In a tool changer, a globoidal cam turns this part through six rollers, 60° apart, and it turns the arm's shaft, which slides 165 mm through it. The rollers are 22 mm across and 14 mm wide, on plain 12 mm studs 16 mm long, and run from 40.6 to 54.6 mm from the upright axis; the cam's body comes within 42 mm of that axis. Above the rollers' plane sit two taper roller bearings, 55 x 90 x 23 mm, from 105 to 128 and from 204 to 227 mm, which are adjusted from the top; the shaft's spline, 8 x 36 x 42 mm, begins 30 mm below the plane, the torque is 140 N·m, or 2.9 kN on one roller, all runs in oil or grease, and 300 are made yearly.

The torque should take the shortest way from roller to shaft, so the spline lies inside the drum that holds the rollers. It is 98 mm long, and 140 N·m puts only about 3.5 MPa on its flanks, little enough to slide under load. Above it the bore opens to 43 mm and lets the shaft pass.

The drum is 82 mm across and clears the cam's body by 1 mm. Each stud's seat ends 2.5 mm outside the spline, and an M6 set screw from below locks the stud.

The rest is a tube that carries the bearings. A shoulder at 105 mm takes the lower one, and an M55 x 2 thread at the top draws both together. The roller's force bends the tube most at that shoulder: 2,900 N x 105 mm / 9,730 mm³ = 31 MPa.

The spline wears by sliding and the seats must stay true to 60°. I therefore turn it from 31CrMoV9, broach the spline and nitride it, which distorts little, then grind journals and seats. A grinding wheel hardly reaches flanks 3 mm high in a 36 mm bore, so the shaft's splines are ground to fit them.

The part in build123d (millimetres):

```python
"""Turret."""

from functools import cache
from math import cos, radians, sin
from build123d import *

UP = (0, 0, 1)
RIGHT = (1, 0, 0)
BACK = (0, 1, 0)
ORIGIN, CUT = (0, 0, 0), Mode.SUBTRACT


def polar(r, angle, centre=(0, 0)):
    return centre[0] + r * cos(radians(angle)), centre[1] + r * sin(radians(angle))


BEARING_32011 = (55, 90, 23)
TIGHT = 0.02
RELIEF, UNDERCUT, RELIEF_DEPTH = 3.15, (2, 0.5), {1.5: 2.3, 2: 3}  # DIN 76 thread relief; DIN 509 width, less in diameter; by pitch, in diameter
TURRET_FLANGE_TOP = 22
TURRET_BEARINGS_Z = (-100, -1)
CAM = (-180, -205)
TURRET_FLAT = 41
TURRET_ROLLER_ANGLES = range(30, 390, 60)
TURRET_STUD_SEAT = [(24, 1), (12, 17.5)]
TURRET_SET_SCREWS, TURRET_SET_SCREW = [polar(32, angle) for angle in TURRET_ROLLER_ANGLES], (6, 12)  # each locks a roller's stud
SPLINE = (8, 36, 42, 7)
TURRET_SPLINE_Z = (-18, 80)


def facing(at, way):
    """A place whose z axis points this way."""
    return Plane(at, x_dir=RIGHT if abs(way[0]) < 1e-6 else BACK if abs(way[1]) < 1e-6 else UP, z_dir=way).location


def facings(points, way):
    """Places at these points; way is one for all, or a list with one for each."""
    return Locations(*map(facing, points, way if isinstance(way, list) else [way] * len(points)))


def on_z(z, points, centre=(0, 0)):
    return [(centre[0] + x, centre[1] + y, z) for x, y in points]


def outline(*points, mode=Mode.ADD):
    turning = sum(a[0] * b[1] - b[0] * a[1] for a, b in zip(points, points[1:] + points[:1]))
    Polygon(*(points if turning > 0 else points[::-1]), align=None, mode=mode)


def bosses(points, way, d, length, mode=Mode.ADD):
    with facings(points, way):
        Cylinder(d / 2, length, align=(Align.CENTER, Align.CENTER, Align.MIN), mode=mode)


def holes(points, way, d, depth):
    bosses(points, way, d, depth, CUT)


def turned(profile, points=(ORIGIN,), way=UP, mode=Mode.ADD):
    """Revolves (radius, height) corners, with an edge radius as third number, about an axis at each point."""
    with BuildPart(mode=Mode.PRIVATE) as round_body:
        with BuildSketch(Plane.XZ) as section:
            outline(*[p[:2] for p in profile])
            for r, z, radius in (p for p in profile if len(p) == 3):
                fillet(section.vertices().sort_by_distance((r, z, 0))[0], radius)
        revolve(axis=Axis.Z)
    with facings(points, way):
        add(round_body.part, mode=mode)


def steps(start, *lengths, bore=0, lead=0, edge=0):
    """The profile of a stepped round: (diameter, end) after (diameter, end), with a lead-in at both ends and a chamfer on each shoulder's edge."""
    profile = []
    for d, end in lengths:
        profile += [(d / 2, profile[-1][1] if profile else start), (d / 2, end)]
    (r0, z0), (r1, z1) = profile[0], profile[-1]
    for k in range(len(profile) - 3, 0, -2):
        (before, z), (after, _) = profile[k:k + 2]
        if edge and after - before >= 2 * edge:
            profile[k + 1:k + 2] = [(after - edge, z), (after, z + edge)]
        elif edge and before - after >= 2 * edge:
            profile[k:k + 1] = [(before, z - edge), (before - edge, z)]
    if lead:
        profile = [(r0 - lead, z0), (r0, z0 + lead), *profile[1:-1], (r1, z1 - lead), (r1 - lead, z1)]
    return [(bore / 2, z0), *profile, (bore / 2, z1)]


def lead_in(points, way, d, size=1):
    """The chamfer at a bore's mouth."""
    turned([(0, 0), (d / 2 + size, 0), (d / 2, size), (0, size)], points, way, CUT)


def relief(d, pitch, z):
    """A thread's run-out groove, from z upward."""
    turned(steps(z, (d + 1, z + RELIEF), bore=d - RELIEF_DEPTH[pitch]), mode=CUT)


def undercut(d, z):
    """The groove at a ground seat's shoulder, from z upward."""
    turned(steps(z, (d + 1, z + UNDERCUT[0]), bore=round(d) - UNDERCUT[1]), mode=CUT)


def spline_section(z, play=0, thinner=0):
    """play: in the diameters; thinner: across a spline's flanks."""
    count, minor, major, width = SPLINE
    with BuildSketch(Plane.XY.offset(z), mode=Mode.PRIVATE) as section:
        with PolarLocations(major / 2, count):
            Rectangle(major - minor + 4, width - thinner)
        Circle((major - play) / 2, mode=Mode.INTERSECT)
        Circle((minor - play) / 2)
    return section.sketch


@cache
def make_turret():  # about the rollers' plane; M55 x 2 at the top
    (journal, _, width), (bottom, spline_top) = BEARING_32011, TURRET_SPLINE_Z
    shoulder, nut_z = TURRET_BEARINGS_Z[0] - CAM[1], TURRET_FLANGE_TOP - CAM[1]
    with BuildPart() as turret:
        turned(steps(bottom, (2 * TURRET_FLAT, -bottom), (66, shoulder), (journal + TIGHT, shoulder + width), (journal, nut_z + 24), lead=1, edge=1))
        undercut(journal, shoulder)
        relief(journal, 2, nut_z - 1 - RELIEF)
        holes([(0, 0, spline_top)], UP, SPLINE[2] + 1, nut_z)
        extrude(spline_section(bottom), spline_top - bottom, mode=CUT)
        lead_in([(0, 0, bottom)], UP, SPLINE[1], 4)
        for angle in TURRET_ROLLER_ANGLES:
            turned(steps(0, *TURRET_STUD_SEAT), [(*polar(TURRET_FLAT, angle), 0)], (*polar(-1, angle), 0), CUT)
        holes(on_z(bottom, TURRET_SET_SCREWS), UP, TURRET_SET_SCREW[0], -bottom)
    return turret.part


result = make_turret()
```
